A workshop machine of about 1.6 t stands on four upright legs of square tube, 60 x 60 x 5 mm with 6 mm outer corners, and each leg needs a plate to close it at the top and at the foot. At the top, on the tube's axis, the plate must hold an M8 countersunk screw, 25 mm long, that comes down through a 15 mm table; at the foot it stands on the workshop floor and carries up to 8 kN if the machine rocks onto two legs. One design should serve both ends without standing out beyond the tube, and 1,600 are needed a year.

The screw sets the thickness. It reaches 25 - 15 = 10 mm below the table, so an 8 mm plate gives it a full diameter of thread and lets the tip come through.

The outline repeats the tube, 60 x 60 with 6 mm corners, so nothing projects and the joint can be welded all round. S235 welds readily to the leg. 8 kN spread over the 60 mm square is only about 2 MPa, so strength decides nothing here.

A single M8 hole in the middle is the only feature. At the top it takes the table's screw. At the foot the same hole vents the closed leg during welding and painting, so one part number covers both ends. Plates are laser cut, which needs no tool, and then tapped.

The model, in OpenSCAD:

```openscad
// Leg plate.

$fn = 96;

TUBE = 60;
TUBE_R = 6;
LEG_PLATE_T = 8;
SHEAR_TABLE_SCREW_D = 8;
eps = 0.01;

module rounded(size, radius) {
    offset(r = radius)
        square(size - 2 * radius, center = true);
}

module hole(d, z0, z1) {
    translate([0, 0, z0 - eps])
        cylinder(d = d, h = z1 - z0 + 2 * eps);
}

difference() {
    linear_extrude(LEG_PLATE_T)
        rounded(TUBE, TUBE_R);
    hole(SHEAR_TABLE_SCREW_D, 0, LEG_PLATE_T);  // tapped for the table; at the foot it vents the leg
}
```
